A 60 kg aircraft lands on a springy metal leaf, 8 mm thick and 130 mm wide fore and aft, that crosses under its belly. The leaf needs a bearing 70 mm to each side of the centre line, where it can rock by a few degrees without being pinched.

Above each bearing is the flat underside of a metal channel, between two frames 110 mm apart whose lower edges are level with it. The 2 mm belly skin lies around the bearing and can be slotted, and the leaf must not touch it. Two M6 bolts pass through, 36 mm fore and aft of the middle. Landing on one wheel presses a bearing with 2.3 kN. Each aircraft has two, so 60 are made a year.

A flat pad would pinch the leaf at its edge as it bends, so the bar has a narrow land with a bevel on each side. Both bevels are milled along plain 6061-T6 flat bar, 20 × 5 mm, which is then sawn, drilled and anodised.

The land is 10 mm wide. From it the faces fall back 1.5 mm over 5 mm, about 17°, far more than the leaf's slope. On the land, 2,300 N makes only 2 MPa.

A length of 118 mm reaches past the 110 mm gap and under both frames, so the load goes into their edges and not only into the channel's thin web. Of the 5 mm height, 2 mm passes through the skin and 3 mm keeps the leaf clear of it. The bolt holes are 6.2 mm.

CAD program (CadQuery, mm):

```python
"""Radius block. It leads the landing load straight into the channel's flanges and the two frames."""

import cadquery as cq

BOW_BOLT_X = 36
RADIUS_BLOCK = (118, 20, 5)
RADIUS_BEVEL = (5, 1.5)


def radius_section():
    """As (y, z), about the land that the leaf bears on."""
    (_, width, high), (run, rise) = RADIUS_BLOCK, RADIUS_BEVEL
    half = [(width / 2 - run, 0), (width / 2, rise), (width / 2, high)]
    return [*half, *((-y, z) for y, z in reversed(half))]


result = (
    cq.Workplane("YZ")
    .polyline(radius_section())
    .close()
    .extrude(RADIUS_BLOCK[0] / 2, both=True)
    .copyWorkplane(cq.Workplane("XY"))
    .pushPoints([(-BOW_BOLT_X, 0), (BOW_BOLT_X, 0)])
    .circle(6.2 / 2)
    .cutThruAll()
)
```
